- Four push buttons for the therapist, on the curved side of an exoskeleton's knee cover.
- Datum: the knee axis. The cover is a cylinder of 78 mm radius there. Along the row is x, across it y, and z points out from the axis.
- The cover has 8 mm holes at (−24, −1), (−8, 2.5), (8, −2.5) and (24, 1), all parallel to z.
- Under each hole lies a small switch with its top at z 65.1.
- Fingers press it all day; it meets skin grease, wiping and drips.
- It must be found by touch, and keep water out of the holes.
- Both knees use it; 60 a year.

One piece of rubber can be button, return spring and seal at once, so all four keys sit on a single strip. The strip is 68 × 26 mm and 3 mm thick, with its underside on the cover's 78 mm radius so that it can be glued down all round the holes.

Each key is 15 mm across and stands 2.5 mm above the strip, enough to feel. It is hollow under a 1.2 mm skin, which flexes when pressed. A 5 mm stem hangs from the crown through the 8 mm hole and ends at z 65.6, so 0.5 mm of play keeps the switch free at rest.

NBR stands skin grease. The strip is pressed in a two-part mould that parts on the cover's curve; every key and stem points along z, so the mould opens straight. The hole pattern looks the same after half a turn, so the pad can't be fitted the wrong way round.

CAD program (FreeCAD, mm):

```python
"""Keypad. Four hollow rubber keys on a strip that follows the cover; their crowns flex, and their stems reach the switches."""

import FreeCAD as App
import Part
from FreeCAD import Vector

BOARD_T = 1.6
COVER_R = 78
KEYPAD_L = 68
KEYPAD_W = 26
KEYPAD_T = 3
BUTTON_D = 15
BUTTONS = [(-24, -1), (-8, 2.5), (8, -2.5), (24, 1)]
KEY_BOARD_R = 62
SWITCH_H = 1.5
KEY_CROWN, KEY_SKIN, KEY_GAP = COVER_R + KEYPAD_T + 2.5, 1.2, 0.5  # skin and gap to the switch


def barrel(r):
    """A cylinder about the knee's axis, in the keypad's frame."""
    cylinder = Part.makeCylinder(r, 4 * KEYPAD_W, Vector(0, 0, -2 * KEYPAD_W))
    return cylinder.rotated(Vector(0, 0, 0), Vector(1, 0, 0), 90)


def key_plugs(d, r, start=0):
    return [Part.makeCylinder(d / 2, 2 * COVER_R - start, Vector(x, y, start)).common(barrel(r)) for x, y in BUTTONS]


strip = Part.makeBox(KEYPAD_L, KEYPAD_W, 2 * COVER_R, Vector(-KEYPAD_L / 2, -KEYPAD_W / 2, 0))
corners = [e for e in strip.Edges if abs(e.CenterOfMass.z - COVER_R) < 1e-6]
strip = strip.makeFillet(7, corners).common(barrel(COVER_R + KEYPAD_T))

pad = strip.multiFuse(key_plugs(BUTTON_D, KEY_CROWN)).removeSplitter()
pad = pad.cut(barrel(COVER_R))
for plug in key_plugs(BUTTON_D - 2 * KEY_SKIN, KEY_CROWN - KEY_SKIN):
    pad = pad.cut(plug)
pad = pad.multiFuse(key_plugs(5, KEY_CROWN - KEY_SKIN / 2, KEY_BOARD_R + BOARD_T + SWITCH_H + KEY_GAP))

result = pad.removeSplitter()
Part.show(result)
```
